- Air lifts this piston to open a photoresist valve; a spring returns it. It moves 0.6 mm about a million times a year.
- Datum: the back of the valve's poppet, z away from it. Heights are at half lift.
- Poppet: 6.5 mm across, with a 3.4 mm plain stem that runs through the piston. A 1 mm keeper, 11.5 mm across, holds the stem at z 12 and carries the closing spring: 45 N when shut.
- Cylinder: 8 mm bore from z 2 to 6.5, then 18 mm bore. A 1.2 mm air hole enters the larger bore at z 7.5.
- A cap stops the piston's top face at z 12.3. On closing, the poppet's seat must be the only stop.
- O-rings: 5.5 x 1.5 mm in the small bore, 15.5 x 1.5 mm in the large one, both greased.
- Air: 0.4 MPa, 0.5 MPa at most. Solvent may reach the rod if the diaphragm leaks.
- 4,000 a year, four per pump.

The air has to beat a spring of 45 N when shut and about 50 N at full lift. On the ring between the two bores it gives 0.4 x π/4 x (18² - 8²) = 82 N.

The piston is turned from glass-filled PPS, which withstands solvent from a leak. Rod, crown, bore and both grooves are cut in one set-up, so they run true to each other. A moulded piston would have parting lines across its seal grooves.

- Rod and crown are 7.9 and 17.9 mm, 0.1 mm under their bores. Grooves 1.25 mm deep from the bore wall squeeze the 1.5 mm rings by 17%.
- When the valve is shut, the crown still stands 0.5 mm off the cylinder's floor, so the whole closing force reaches the seat.
- In that position a square-edged crown would almost cover the air hole. A 0.8 mm chamfer lets the air in under it.
- The 3.5 mm bore passes the stem freely. It leaves a 1 mm wall under the rod's groove, where 45 N / 14.1 mm² is 3.2 MPa.

CAD program (FreeCAD, mm):

```python
"""Valve piston. Its rod pushes on the back of the poppet, whose stem slips through it without a thread.

The back of the poppet, the brief's datum, lies at z 6.5 here, so every height is 6.5 more than in the brief.
"""

import FreeCAD as App
import Part
from FreeCAD import Vector

EDGE = 0.3
RIM_Z = 5
RIM_T = 1.5
POPPET_STEM_D = 3.4
RIM_TOP = RIM_Z + RIM_T
ROD_Z = RIM_TOP
BORE_D, ROD_D, PISTON_PLAY = 18, 8, 0.1
CROWN_CHAMFER = 0.8
PISTON_Z, PISTON_TOP, PISTON_RING_Z, ROD_RING_Z = 13.8, 18.5, 16.3, 10.3
RING_GROOVE_W = 2
RING_GROOVE_DEPTH = 1.25


def solid_section(outline):
    """The half section between an outline and the axis."""
    points = [(0, outline[0][1]), *outline, (0, outline[-1][1])]
    corners = [Vector(r, 0, z) for r, z in points]
    return Part.Face(Part.makePolygon(corners + corners[:1]))


def ring_groove(bore_d, z):
    r, root = (bore_d - PISTON_PLAY) / 2, bore_d / 2 - RING_GROOVE_DEPTH
    return [(r, z - RING_GROOVE_W / 2), (root, z - RING_GROOVE_W / 2), (root, z + RING_GROOVE_W / 2), (r, z + RING_GROOVE_W / 2)]


def piston_outline():
    rod, crown = (ROD_D - PISTON_PLAY) / 2, (BORE_D - PISTON_PLAY) / 2
    return [(rod - EDGE, ROD_Z), (rod, ROD_Z + 2 * EDGE), *ring_groove(ROD_D, ROD_RING_Z), (rod, PISTON_Z), (crown - CROWN_CHAMFER, PISTON_Z),
            (crown, PISTON_Z + CROWN_CHAMFER), *ring_groove(BORE_D, PISTON_RING_Z), (crown, PISTON_TOP)]


piston = solid_section(piston_outline()).revolve(Vector(0, 0, 0), Vector(0, 0, 1), 360)
piston = piston.cut(Part.makeCylinder((POPPET_STEM_D + PISTON_PLAY) / 2, PISTON_TOP - ROD_Z, Vector(0, 0, ROD_Z)))

result = piston
Part.show(result)
```
